Both ends of a chest lid's stay turn on a pin of this kind: two per chest, 40,000 a year.

At each end, an arm's eye, 4 mm thick with a 6.2 mm hole and 13 mm across, lies against a zinc bracket with a 4.2 mm hole through 4 mm of metal. The pin joins the two for good and must leave the eye free to swing through the life of the chest, without a nut that could work loose. On one bracket the far side of the hole opens into a hollow 9 mm across and 9 deep, and whatever holds the pin has to fit in there.

The eye pulls sideways with up to 460 N. The pin is in view when the lid is open, in a dry room.

Closing a plain rivet would clamp the eye, so this one has a shoulder. It is 6.0 mm across and 4.4 long, and seats on the bracket. The 4 mm eye keeps 0.4 mm of end play and 0.2 mm on its diameter, however hard the tail is peened.

The tail is 4.0 mm across and fills the bracket's 4 mm. Peening spreads its end to 6 mm across and 2 high, which fits the hollow. At 460 N the tail sees 460 / 12.6 = 37 MPa in shear. If the shoulder's seat gave no support at all, bending would add 460 x 2.2 / 6.3 = 160 MPa, which cold-worked steel still stands.

I have it cold-headed from soft C10C steel, which peens without cracking, and nickel-plated because it shows. The 9 mm head holds the eye on, and its edge is rounded by 1.5 mm.

The model, in CadQuery:

```python
"""Rivet. The shoulder seats on z = 0 and leaves the eye free to turn."""

import cadquery as cq

EYE_T = 4
PLAY = 0.2
LUG_T = 4
EYE_HOLE, LUG_HOLE = 6.2, 4.2
RIVET_HEAD_D, RIVET_HEAD_H, RIVET_SET_D, RIVET_SET_H = 9, 2, 6, 2
SHOULDER_D, SHOULDER_L, TAIL_D = EYE_HOLE - PLAY, EYE_T + 2 * PLAY, LUG_HOLE - PLAY
peened = True

rivet = (
    cq.Workplane("XY", origin=(0, 0, SHOULDER_L))
    .circle(RIVET_HEAD_D / 2)
    .extrude(RIVET_HEAD_H)
    .faces(">Z")
    .edges()
    .fillet(1.5)
)
rivet = rivet.union(cq.Workplane("XY").circle(SHOULDER_D / 2).extrude(SHOULDER_L))
rivet = rivet.union(cq.Workplane("XY").circle(TAIL_D / 2).extrude(-LUG_T))

tail_end = cq.Workplane("XY", origin=(0, 0, -LUG_T))
if peened:
    tail_end = tail_end.circle(RIVET_SET_D / 2).extrude(-RIVET_SET_H)
else:
    tail_end = tail_end.circle(TAIL_D / 2).extrude(-RIVET_SET_H * (RIVET_SET_D / TAIL_D) ** 2)

result = rivet.union(tail_end)
```
